Each belt slide of a small gantry has an idler that must be let in to hang the belt, then drawn out to tighten it. This part carries the idler's pin under the slide's floor. Distances are from the pin's working position; outward is away from the belt.

- Pin: steel, with a 6 mm foot 7.5 mm long, fixed for good. The belt's middle is 13 mm above the floor's underside.
- Floor: 3.5 mm thick, with two slots 32 mm apart for M4 screws. The screws work 4 mm outward of the pin and can move 7 mm inward.
- A fixed lug stands 18 mm outward. An M4 jack bolt comes through it, 4 mm below the floor.
- The space ends 14.5 mm inward and is 61 mm wide.
- Pull on the pin: 70 N at rest, 250 N if the motor stalls, as both runs of belt at the idler can then carry its full 126 N.
- 1,200 a year, four to a machine.

The block is a sliding carrier, so both its ends are set by travel. Inward it reaches 7 mm past the pin: let in by 7, it comes to 14 of the 14.5 mm. Outward it reaches 15.5, which leaves 2.5 mm of take-up before it meets the lug.

It is milled from 6061-T6 plate, 44 mm wide and 8 mm thick. That thickness holds the whole of the pin's foot in a reamed hole, where it is pressed. It also leaves 2 mm above and below the jack bolt's M4 thread, which enters the end face at mid-height. The thread is 8.5 mm deep, and its drill point stops about 1 mm short of the pin's hole.

Two M4 threads, 32 mm apart, clamp the block up against the floor. At about 2 kN a screw, friction holds 0.15 x 4,000 = 600 N, 2.4 times the stall load, so the jack bolt only has to set the tension.

The part in CadQuery (millimetres):

```python
"""Tension block. The pin's axis is at x = y = 0, outward is -X, and the top face, z = 8, lies against the floor's underside."""

import math
import cadquery as cq

PITCH = {3: 0.5, 4: 0.7, 5: 0.8, 6: 1, 8: 1.25}
TAP_DRILL = {3: 2.5, 4: 3.3, 5: 4.2, 6: 5, 8: 6.8}
DRILL_POINT = 140
TENSION_W = 44
TENSION_T = 8
TENSION_OUT = 15.5
TENSION_IN = 7
LOCK_OUT = 4
LOCK_PITCH = 32
PIN_FOOT = 6


def blind_tapped(size, depth):
    """A blind tapped hole with its drill's point, from the origin along +X."""
    core = TAP_DRILL[size] / 2
    deep = depth + 3 * PITCH[size]
    point = core / math.tan(math.radians(DRILL_POINT / 2))
    return (
        cq.Workplane("XY")
        .polyline([(0, 0), (0, size / 2), (depth, size / 2), (depth, core), (deep, core), (deep + point, 0)])
        .close()
        .revolve(360, (0, 0), (1, 0))
    )


block = (
    cq.Workplane("XY")
    .box(TENSION_OUT + TENSION_IN, TENSION_W, TENSION_T, centered=(False, True, False))
    .translate((-TENSION_OUT, 0, 0))
    .edges("|Z")
    .fillet(1)
    .faces(">Z")
    .workplane(origin=(0, 0, 0))
    .hole(PIN_FOOT)
    .faces(">Z")
    .workplane(origin=(0, 0, 0))
    .pushPoints([(-LOCK_OUT, -LOCK_PITCH / 2), (-LOCK_OUT, LOCK_PITCH / 2)])
    .hole(4)
    .cut(blind_tapped(4, 8.5).translate((-TENSION_OUT, 0, TENSION_T / 2)))
)

result = block
```
